- In a helicopter's rotor head, this link hangs from a lever and makes the swashplate's upper ring turn with the mast. It also carries the ring's tilt up to the lever, which pitches the flybar's two paddles.
- Datum: the link's pivot on that lever.
- Pivot: a fixed brass sleeve, 4.96 mm in diameter and 7 mm long between its seats, shared with a 0.5 mm washer. The link swings 20° each way.
- Ring: a ball 34 mm below the pivot. The bought ball end on it has an M3 thread, and its shank ends 16 mm from the ball's centre. The shank is 5.6 mm across.
- It circles the mast at 28 mm and 1,350 rpm, and pushes the ring round only against the drag of a sealed bearing. Along its length it bears the paddles' resistance to pitching, up to 20°: each of two such links works a lever of 18 to 42 mm, and that a 32 mm arm on the flybar.
- Outdoors, in spray and dust.
- 400 a year.

What fixes the length is simple: 34 mm from pivot to ball, less 16 mm of ball end, leaves 18 mm from the bore to the foot.

The bore is 5 mm, so it turns on the sleeve with 0.04 mm of play. A thickness of 6.2 mm leaves 7 − 0.5 − 6.2 = 0.3 mm of end float, enough to swing freely without rattling far.

An M3 thread runs 11 mm up from the foot and takes a stud shared with the ball end. It stops 4.5 mm short of the bore. The body narrows from 9 mm round the pivot to 6.4 mm at the foot, just wider than the ball end's shank.

Loads are small. The link weighs about 2.4 g, so its own pull is 0.0024 × 0.028 × 141² = 1.3 N. The paddles pitch to and fro once a turn, and at that pace their inertia cancels their centrifugal moment, so only the air resists. At 44 m/s and a lift coefficient of about 1, it loads each 52 cm² paddle with ½ × 1.2 × 44² × 0.0052 = 6 N. Even in a stall this acts only some 7 mm behind the pitch axis, which makes 2 × 6 × 0.007 = 0.084 N m. That puts 0.084 / (2 × 0.032) × 42 / 18 = 3.1 N along each link, or 0.1 MPa in the 32 mm² round the thread. I mill it from 7075-T6 for its firm threads in thin walls; 1.6 mm is left beside the M3.

CAD program (FreeCAD, mm):

```python
"""Washout link."""

import math
import FreeCAD as App
import Part
from FreeCAD import Vector

END_LENGTH = 16
LEVER_T = 6.2
SLEEVE_D = 5
WASHOUT_Z = 522
SWASH_Z = 488
Y = Vector(0, 1, 0)
Z = Vector(0, 0, 1)


def polar(radius, angle, z=0):
    return Vector(radius * math.cos(math.radians(angle)), radius * math.sin(math.radians(angle)), z)


def hole(at, along, d, depth):
    return Part.makeCylinder(d / 2, depth, at, along)


def through(at, along, d, length):
    """A hole that reaches half its length to each side of a point."""
    return hole(at - along * (length / 2), along, d, length)


def pad(sketch, start, end):
    """Extrudes a sketch between two heights over a plane."""
    return sketch.translated(Z * start).extrude(Z * (end - start))


def hull(circles):
    """The taut outline round circles (x, y, radius) that follow each other anticlockwise."""
    runs = []
    for a, b in zip(circles, circles[1:] + circles[:1]):
        runs.append(math.degrees(math.atan2(b[1] - a[1], b[0] - a[0]) - math.acos((a[2] - b[2]) / math.dist(a[:2], b[:2]))))
    on = lambda c, angle: Vector(c[0], c[1], 0) + polar(c[2], angle)
    edges = []
    for k, c in enumerate(circles):
        middle = runs[k - 1] + (runs[k] - runs[k - 1]) % 360 / 2
        edges.append(Part.Arc(on(c, runs[k - 1]), on(c, middle), on(c, runs[k])).toShape())
        edges.append(Part.LineSegment(on(c, runs[k]), on(circles[(k + 1) % len(circles)], runs[k])).toShape())
    return Part.Face(Part.Wire(edges))


foot = WASHOUT_Z - SWASH_Z - END_LENGTH
part = pad(hull([(0, 0, 4.5), (-2.4, -foot + 0.8, 0.8), (2.4, -foot + 0.8, 0.8)]), -LEVER_T / 2, LEVER_T / 2)
part = part.cut(through(Vector(0, 0, 0), Z, SLEEVE_D, LEVER_T))
part = part.cut(hole(Vector(0, -foot, 0), Y, 3, 11))

result = part
Part.show(result)
```
